This is the bottom of a hood that sits on a nitrogen cabinet's roof, between flat sponge gaskets. Positions are in mm from the middle of the cabinet's front, x to the right and y to the rear. The hood's walls enclose x ±498.5 and y −48.5 to 498.5, with 1.5 inside radii at the front corners. Gas passes down through x ±361, y 55 to 310, and up through x ±380, y 375 to 445. M6 studs rise from the roof at x ±462, y 20, 225, 350 and 462; at x ±150 and ±390, y 18 and 463; and at (−425, 110), (−425, 310) and (425, 382). In each gasket that a stud passes, a steel ring of 8 bore, 12 outside and 3 high sits round it and stops the squeeze. Bosses of 28 diameter stand at x −462, y 82, 128, 175 and 275. A cable grommet for a 10 hole in 1.5 sheet sits at (−370, 489), and an M8 threaded switch at (−440, −15). One per cabinet, 120 a year.

The studs clamp this plate between two gaskets, so it needs to be flat and tight more than strong. I cut it by laser from 1.5 mm 304, which also suits the grommet and welds evenly to hood walls of the same gauge. It has no folds: the hood's walls stiffen its edges.

The blank is 997 x 547 mm, with 1.5 mm radii at the two front corners to follow the bends there. The gas openings have 3 mm corner radii, and the 65 mm strip between them keeps the downward and upward streams apart.

Nineteen stud holes are 8 mm, which leaves 1 mm all round an M6 stud, so small errors in stud welding do not stop the hood from going down. The four boss holes are 36 mm, 4 mm clear all round. The closest pair is 46 mm apart, which still leaves a 10 mm web. The switch hole is 8.2 mm, a close fit on its barrel, so two nuts can clamp it.

CAD program (build123d, mm):

```python
"""Hood floor."""

from build123d import *

SHEET = 1.5
CORNER = 3  # radius of laser-cut corners
SEAM = 0.2  # play of the switch's barrel in its hole
STUD_HOLE = 8  # passes the flange of an M6 weld stud
WIDTH = 1000
DEPTH = 500
HALF = WIDTH / 2
INNER = HALF - SHEET
DUCT_Y = 315
OVERHANG = 50  # the faces of doors and hood stand so far before the frame
MAGNET_XS = (-440, -260)
MAGNET_Y = 29
BARREL_D = 8
BARREL_BEHIND = 6
BARREL_AT = (MAGNET_XS[0], MAGNET_Y - OVERHANG + BARREL_BEHIND)
FACE_IN = SHEET - OVERHANG  # inner side of the hood's face
FILTER, FILTER_Y, FILTER_RIM = (762, 305, 69), 187.5, 20
FILTER_ROOM = FILTER[1] + 5  # between the walls that guide it
SUPPLY = (-FILTER[0] / 2 + FILTER_RIM, FILTER[0] / 2 - FILTER_RIM, FILTER_Y - FILTER[1] / 2 + FILTER_RIM, DUCT_Y - 5)
INTAKE = (-380, 380, 375, 445)
PLENUM_X = 412
PLENUM_FRONT = FILTER_Y - FILTER_ROOM / 2 - SHEET
PLENUM_BACK = 450
PLENUM_STUD_OUT = 13
BAY_X, TAP_Y, PROBE_Y, BLEED_YS = 462, 82, 175, (128, 275)
ROOF_BOSSES = [(-BAY_X, y) for y in (TAP_Y, PROBE_Y, *BLEED_YS)]  # all open into the pod chamber, behind the filter
CABLE_X = -370
CABLE_Y = 489
CABLE_HOLE = 10
HOOD_STUDS = [(side * BAY_X, y) for side in (-1, 1) for y in (20, 225, 350, 462)]
PLENUM_STUDS = [(x, y) for y in (PLENUM_FRONT - PLENUM_STUD_OUT, PLENUM_BACK + PLENUM_STUD_OUT) for x in (-390, -150, 150, 390)]
PLENUM_STUDS += [(side * (PLENUM_X + PLENUM_STUD_OUT), y) for side, y in ((-1, 110), (-1, 310), (1, 382))]  # what stands on this floor is stiffer on the right, and needs only one stud there
ROOF_STUDS = HOOD_STUDS + PLENUM_STUDS
BOSS_D = 28
CUT = Mode.SUBTRACT


def outline(*corners):
    """A polygon; a corner (u, v, r) is rounded, or chamfered where r is negative."""
    with BuildSketch(mode=Mode.PRIVATE) as shape:
        points = [corner[:2] for corner in corners]
        turn = sum(a[0] * b[1] - b[0] * a[1] for a, b in zip(points, points[1:] + points[:1]))
        Polygon(*(points if turn > 0 else points[::-1]), align=None)
        for corner in corners:
            if len(corner) == 3:
                (fillet if corner[2] > 0 else chamfer)(shape.vertices().sort_by_distance(corner[:2])[0], abs(corner[2]))
    return shape.sketch


def window(x0, x1, y0, y1, r=CORNER):
    return outline((x0, y0, r), (x1, y0, r), (x1, y1, r), (x0, y1, r))


def deck(shape, t, stud_hole, set_back=0):
    """The openings that hood floor and roof gasket share."""
    with BuildPart() as plate:
        with BuildSketch():
            add(shape)
            for x0, x1, y0, y1 in (SUPPLY, INTAKE):
                add(window(x0 - set_back, x1 + set_back, y0 - set_back, y1 + set_back), mode=CUT)
            with Locations(*ROOF_STUDS):
                Circle(stud_hole / 2, mode=CUT)
            with Locations(*ROOF_BOSSES):
                Circle(BOSS_D / 2 + 4, mode=CUT)
            with Locations((CABLE_X, CABLE_Y)):
                Circle((CABLE_HOLE + set_back) / 2, mode=CUT)
        extrude(amount=t)
    return plate.part


with BuildPart() as floor:
    add(deck(outline((-INNER, FACE_IN, SHEET), (INNER, FACE_IN, SHEET), (INNER, DEPTH - SHEET), (-INNER, DEPTH - SHEET)), SHEET, STUD_HOLE))
    with Locations(BARREL_AT):
        Hole((BARREL_D + SEAM) / 2)

result = floor.part
```
